A rope sheave at the head of a lift runs on one 6205 bearing, 25 × 52 × 15 mm, beside a 25 mm steel web with a 25 mm hole. Design the axle that carries it from that web on one side only. The bearing's mid-plane lies 41.8 mm from the web's face, and its inner ring may be touched up to 33.6 mm diameter. Two rope strands pull down with 2.3 kN together whenever the counterweight is accelerated. Fitters must be able to take the sheave off with hand tools and put it back in line. At two a machine, 400 are needed a year.

The axle overhangs, so bending at the web decides its size. The load gives 2.3 kN × 41.8 mm = 96 N m. A 25 mm journal with an 11 mm bore takes that at 65 MPa, which suits C45 well, so no step up from the bearing's own bore is needed.

Between web and bearing is a collar, 34.3 mm long and 32 mm across. It sets the sheave's place and stays inside the 33.6 mm limit, clear of the turning outer ring. The bore passes one M10 bolt. Its 16 mm head would only land on the journal's end, so a steel cap, 32 mm across and 10 mm thick with an 11 mm hole, goes under the head and another under the nut; they reach past the journals to the bearing's inner ring and the web. Each journal ends 0.5 mm short of the web or bearing that it carries, so the bolt clamps both hard against the collar instead of pressing on the axle's ends. The journals are 0.04 mm under size and slide in by hand. All of it is turned, with 1 mm lead-ins.

The model, in CadQuery:

```python
"""Sheave axle."""

from math import cos, pi
import cadquery as cq

M10_CLEAR = 11  # clearance hole
PLAY = 0.04
LIFT_SERVO_CIRCLE = 200
RAIL_X = 125
WEB_T = 25
MOTOR_BOLT = LIFT_SERVO_CIRCLE / 2 * cos(pi / 4)
WEB_X = MOTOR_BOLT - WEB_T / 2
SHEAVE_BEARING = (25, 52, 15, 33.6)
AXLE_COLLAR = RAIL_X - SHEAVE_BEARING[2] / 2 - WEB_X - WEB_T


def axle_profile():
    """Both journals end 0.5 short, so that one bolt through the axle clamps bearing and web against its collar."""
    bore, journal, collar = M10_CLEAR / 2, (SHEAVE_BEARING[0] - PLAY) / 2, 16
    start, end = 0.5 - WEB_T, AXLE_COLLAR + SHEAVE_BEARING[2] - 0.5
    return [
        (bore, start),
        (journal - 1, start),
        (journal, start + 1),
        (journal, 0),
        (collar, 0),
        (collar, AXLE_COLLAR),
        (journal, AXLE_COLLAR),
        (journal, end - 1),
        (journal - 1, end),
        (bore, end),
    ]


axle = cq.Workplane("XZ").polyline(axle_profile()).close().revolve(360, (0, 0, 0), (0, 1, 0))

result = axle
```
